This is the front end of a 750 W servo motor. It bolts the motor to a machine and carries the main bearing. Datum: mounting face z = 0, z to the rear, angles from x towards y.

- Machine: 80 mm square face, spigot 70 h7 standing 3 mm forward, four M6 on a 90 mm circle at 45°, with 10 mm heads behind
- Shaft seal 35 x 5 mm, flush with the spigot's front
- Bearing 47 x 14 mm from z = 4 to 18, held both ways; its seat must not let the ring creep when warm
- A ring on the shaft, 28 mm across, turns from z = 2.5 to 4
- Housing: starts at z = 9.5, bore 75 mm, M4 threads at radius 41, at 58° and every 90°
- Winding starts at z = 22.5
- Bearing load 642 N across, 230 N along; 20 N m of bending from the housing
- IP65, 95 °C; 10,000 a year

One piece has to hold spigot, seal and bearing true to each other, so I die cast it in A380 and turn those faces. At 10,000 a year the die pays.

The bearing seat is 46.98 mm for a press fit. Warm aluminium loosens, so a groove in the seat takes an O-ring against creep. A shoulder at z = 4 and a retaining ring groove at the back hold the bearing along the axis. Ahead of it, a 40 mm relief clears the bearing's inner ring, and a 31 mm throat clears the ring on the shaft.

The boss is 54 mm across and ends at z = 21.5, short of the winding. Between boss and register the metal is cored out, and six pockets lighten the spigot. Where the two overlap, a 3 mm web remains.

The ears are 7.5 mm thick, against 9.5 mm elsewhere, to make room for the M6 heads. The M4 heads sink 4.5 mm into the mounting face, so they stay below it. The register is 74.98 mm, with an O-ring groove inside the screw circle.

CAD program (CadQuery, mm):

```python
"""Front flange."""

from math import radians, tan
import cadquery as cq

FRAME = 80
HALF = FRAME / 2
TIE_R, TIE_ANGLE = 41, 58  # the M4 screws stand like a pinwheel, one in a lobe of each face
LEAD_IN = 0.5
CAST_DRAFT = 1.5
CORE_DRAFT = 5
ROOT_R = 0.6
CLEAR = {3: 3.4, 4: 4.5, 6: 6.6}
FLANGE_T, EAR_T, FLANGE_CORNER, EAR_W, EAR_R, EAR_DRAFT, EAR_EDGE = 9.5, 7.5, 7.5, 14.3, 6, 8, 0.8
SPIGOT_D, SPIGOT_H, BOLT_CIRCLE = 70, 3, 90
POCKETS, POCKET_IN, POCKET_OUT, POCKET_RIB, POCKET_CORNER, POCKET_DEPTH = 6, 24.5, 32.5, 3, 3.3, 4.5
TIE_BORE = 8
TIE_SINK = 4.5
FRONT_WEB, FRONT_BOSS_D, FRONT_BOSS_END = 4.5, 54, 21.5
HOLLOW_R, HOLLOW_ANGLE, HOLLOW_D, HOLLOW_DEPTH = 41.5, 122, 5, 6  # cored in the lobes' backs
SEAL_D, SEAL_W, THROAT_D, RELIEF_D = 35, 5, 31, 40  # lip seal 20 x 35 x 5
SEAL_END = SEAL_W - SPIGOT_H
LIP_H, LIP_WALL, REGISTER_PLAY = 4.5, 2.75, 0.02
GLAND_AT = 1
GLAND_W = 2
GLAND_DEPTH = 1.2
FRONT_BEARING = (20, 47, 14)
FRONT_BEARING_Z = 4
SEAT_FIT = 0.02
FRONT_BEARING_END = FRONT_BEARING_Z + FRONT_BEARING[2]
BORE_GROOVE_D = 49.5
BORE_GROOVE_W = 1.85
RING_PLAY = 0.05
BORE_GROOVE_Z = FRONT_BEARING_END - RING_PLAY
FRONT_CREEP_Z = FRONT_BEARING_Z + FRONT_BEARING[2] / 2
STATOR_SEAT = 75


def lean(height, angle):
    return height * tan(radians(angle))


def turned(points):
    """A round piece from its half section (r, z)."""
    return cq.Workplane("XZ").polyline(points).close().revolve(360, (0, 0, 0), (0, 1, 0))


def edges_at(part, z):
    return part.edges().filter(lambda e: all(abs(e.positionAt(t).z - z) < 1e-3 for t in (0, 0.5, 1)))


def register(d, root):
    """A locating lip on z = root, with its O-ring groove and lead-in."""
    r, floor = (d - REGISTER_PLAY) / 2, d / 2 - GLAND_DEPTH
    section = [(r, 0), (r, GLAND_AT), (floor, GLAND_AT), (floor, GLAND_AT + GLAND_W), (r, GLAND_AT + GLAND_W),
               (r, LIP_H - LEAD_IN), (r - LEAD_IN, LIP_H), (0, LIP_H), (0, 0)]
    return turned([(x, root + h) for x, h in section])


def ring_room(boss_d, boss_end, lip_d, lip_end, floor):
    """The cored ring between a bearing boss and a locating lip."""
    lip = lip_d / 2 - LIP_WALL
    inner = boss_d / 2 + lean(abs(boss_end - floor), CORE_DRAFT / 2)
    outer = lip - lean(abs(lip_end - floor), CORE_DRAFT)
    section = (
        cq.Sketch()
        .polygon([(boss_d / 2, boss_end), (inner, floor), (outer, floor), (lip, lip_end), (lip, boss_end), (boss_d / 2, boss_end)])
        .vertices("<Y")
        .fillet(1)
    )
    return cq.Workplane("XZ").placeSketch(section).revolve(360, (0, 0, 0), (0, 1, 0))


def pockets():
    """The spigot's pockets: a ring parted by ribs."""
    sketch = cq.Sketch().circle(POCKET_OUT + 0.1).circle(POCKET_IN - 0.1, mode="s")
    for k in range(POCKETS // 2):
        sketch = sketch.rect(FRAME, POCKET_RIB - 0.2, angle=k * 360 / POCKETS, mode="s")
    sketch = sketch.reset().vertices().fillet(POCKET_CORNER)
    return (
        cq.Workplane("XY", origin=(0, 0, -SPIGOT_H - 1))
        .placeSketch(sketch)
        .extrude(POCKET_DEPTH + 1, taper=CORE_DRAFT)
        .rotate((0, 0, 0), (0, 0, 1), 180 / POCKETS)
    )


def flange_casting():
    """The flange without bore and holes."""
    spigot, floor = SPIGOT_D / 2, POCKET_DEPTH - SPIGOT_H
    square = cq.Sketch().rect(FRAME, FRAME).vertices().fillet(FLANGE_CORNER)
    casting = cq.Workplane("XY").placeSketch(square).extrude(FLANGE_T, taper=CAST_DRAFT)

    # the ears are thinner, to make room for the bolt heads
    corners = cq.Sketch().rarray(FRAME, FRAME, 2, 2).rect(2 * EAR_W, 2 * EAR_W).reset().vertices().fillet(EAR_R)
    ears = (
        cq.Workplane("XY", origin=(0, 0, FLANGE_T + 1))
        .placeSketch(corners)
        .extrude(EAR_T - FLANGE_T - 1, taper=EAR_DRAFT)
    )
    casting = casting.cut(edges_at(ears, EAR_T).fillet(ROOT_R))
    casting = casting.union(
        turned([(0, 0), (0, -SPIGOT_H), (spigot - LEAD_IN, -SPIGOT_H), (spigot, LEAD_IN - SPIGOT_H), (spigot, 0)])
    )
    casting = (
        edges_at(casting, EAR_T)
        .filter(lambda e: max(abs(e.positionAt(0.5).x), abs(e.positionAt(0.5).y)) > HALF - FLANGE_CORNER / 3)
        .fillet(EAR_EDGE)
    )

    # bearing boss and register
    boss = (
        cq.Workplane("XY", origin=(0, 0, FLANGE_T))
        .circle(STATOR_SEAT / 2 - 2 * LIP_WALL)
        .extrude(FRONT_BOSS_END - FLANGE_T)
    )
    casting = casting.union(boss).union(register(STATOR_SEAT, FLANGE_T))
    casting = casting.cut(ring_room(FRONT_BOSS_D, FRONT_BOSS_END, STATOR_SEAT, FLANGE_T + LIP_H, FRONT_WEB))

    hollow = cq.Solid.makeCone(HOLLOW_D / 2 - lean(HOLLOW_DEPTH + 1, CORE_DRAFT), HOLLOW_D / 2, HOLLOW_DEPTH + 1)
    hollows = (
        cq.Workplane("XY", origin=(0, 0, FLANGE_T - HOLLOW_DEPTH))
        .polarArray(HOLLOW_R, HOLLOW_ANGLE, 360, 4)
        .eachpoint(lambda loc: hollow.moved(loc), useLocalCoordinates=True)
    )
    casting = casting.cut(hollows).cut(pockets())
    return edges_at(casting, floor).fillet(1)


def flange_bore():
    """(r, z) from the front: seal seat, throat, a relief that clears the inner ring, bearing seat."""
    seal, throat, seat, relief = SEAL_D / 2, THROAT_D / 2, (FRONT_BEARING[1] - SEAT_FIT) / 2, FRONT_BEARING_Z - 0.5
    return [(seal + 0.3, -SPIGOT_H), (seal, 0.3 - SPIGOT_H), (seal, SEAL_END), (throat, SEAL_END), (throat, relief), (RELIEF_D / 2, relief),
            (RELIEF_D / 2, FRONT_BEARING_Z), (seat, FRONT_BEARING_Z), (seat, FRONT_BOSS_END - LEAD_IN), (seat + LEAD_IN, FRONT_BOSS_END)]


bore = turned([(0, -SPIGOT_H), *flange_bore(), (0, FRONT_BOSS_END)])
ring_groove = cq.Workplane("XY", origin=(0, 0, BORE_GROOVE_Z)).circle(BORE_GROOVE_D / 2).extrude(BORE_GROOVE_W)
creep_groove = (
    cq.Workplane("XY", origin=(0, 0, FRONT_CREEP_Z - GLAND_W / 2))
    .circle(FRONT_BEARING[1] / 2 + GLAND_DEPTH)
    .extrude(GLAND_W)
)
bolt_holes = cq.Workplane("XY").polarArray(BOLT_CIRCLE / 2, 45, 360, 4).circle(CLEAR[6] / 2).extrude(FRONT_BOSS_END)
tie_holes = cq.Workplane("XY").polarArray(TIE_R, TIE_ANGLE, 360, 4).circle(CLEAR[4] / 2).extrude(FRONT_BOSS_END)
tie_sinks = cq.Workplane("XY").polarArray(TIE_R, TIE_ANGLE, 360, 4).circle(TIE_BORE / 2).extrude(TIE_SINK)

result = (
    flange_casting()
    .cut(bore)
    .cut(ring_groove)
    .cut(creep_groove)
    .cut(bolt_holes)
    .cut(tie_holes)
    .cut(tie_sinks)
)
```
